Two such shafts lie across a warehouse robot and rock through 51° to raise its load; 4,000 are needed a year. Measured from the shaft's middle, levers 19 mm thick sit centred at ±144.5 mm, and on one of the two shafts the drive's lever at −52.5 mm. Their hubs are 56 mm across, and their bores can follow the shaft. An M8 dog-point screw in each hub, with a 5.5 mm point, must fix the lever along the shaft. Flanged bushes of 20 mm bore and about 20 mm length carry the ends, with their inner faces at ±155 mm. With the load at its most off-centre, the drive's lever pulls sideways with 6.4 kN and puts in 450 N m, of which up to 390 N m goes to the far end. If the lift jams, all of this can rise to 2.1 times as much.

Up to three levers must keep their angle to each other under load. A hexagon does this without keys, and it can be bought as bright drawn bar. I take 42CrMo4, 28.575 mm across flats, and machine only the ends and three dimples, alike on both shafts.

At the drive's lever the pull bends the shaft with about 480 N m, or 190 MPa, and the torque adds about 90 MPa of shear. Together that is about 250 MPa, and about 520 in a jam; quenched and tempered bar of this size yields at 750 or more.

The hexagon is 309.6 mm long, so its shoulders stand 0.2 mm from each bush and locate the shaft endways. The journals are 19.96 mm in diameter and 24 mm long, chamfered 1 mm to enter the bushes.

The dimples are 5.6 mm wide and 3 mm deep, all on one flat, at the middle of each lever. The screws' points drop into them and set the levers' places without measuring.

The part in CadQuery (millimetres):

```python
"""Cross shaft."""

import math
import cadquery as cq

RUNNING = 0.04


def polar(radius, angle, centre=(0, 0)):
    return centre[0] + radius * math.cos(math.radians(angle)), centre[1] + radius * math.sin(math.radians(angle))


JOURNAL_D = 20
ARM_T = 19.05
HEX_AF = 28.575
HEX_HALF = 154.8
JOURNAL_L = 24
DIMPLE_D = 5.6
DIMPLE = 3
ARM_X = 135
STAND_X = -23
STAND_T = 18
REDUCER_NOSE = 29
REDUCER_X = STAND_X + STAND_T / 2
CRANK_X = REDUCER_X - REDUCER_NOSE - ARM_T
DIMPLE_XS = (-ARM_X - ARM_T / 2, CRANK_X + ARM_T / 2, ARM_X + ARM_T / 2)

SET_SCREW_ANGLE = 210  # square to a flat of the hexagon

end = HEX_HALF + JOURNAL_L
journals = cq.Workplane("XY").cylinder(2 * end, (JOURNAL_D - RUNNING) / 2).faces("<Z or >Z").edges().chamfer(1)
flat = cq.Plane(
    origin=(*polar(HEX_AF / 2, SET_SCREW_ANGLE), 0),
    xDir=(0, 0, 1),
    normal=(*polar(1, SET_SCREW_ANGLE), 0),
)
shaft = (
    cq.Workplane("XY")
    .workplane(offset=-HEX_HALF)
    .polygon(6, HEX_AF / math.cos(math.radians(30)))
    .extrude(2 * HEX_HALF)
    .union(journals)
    .copyWorkplane(cq.Workplane(flat))
    .pushPoints([(z, 0) for z in DIMPLE_XS])
    .hole(DIMPLE_D, DIMPLE)
)

result = shaft
```
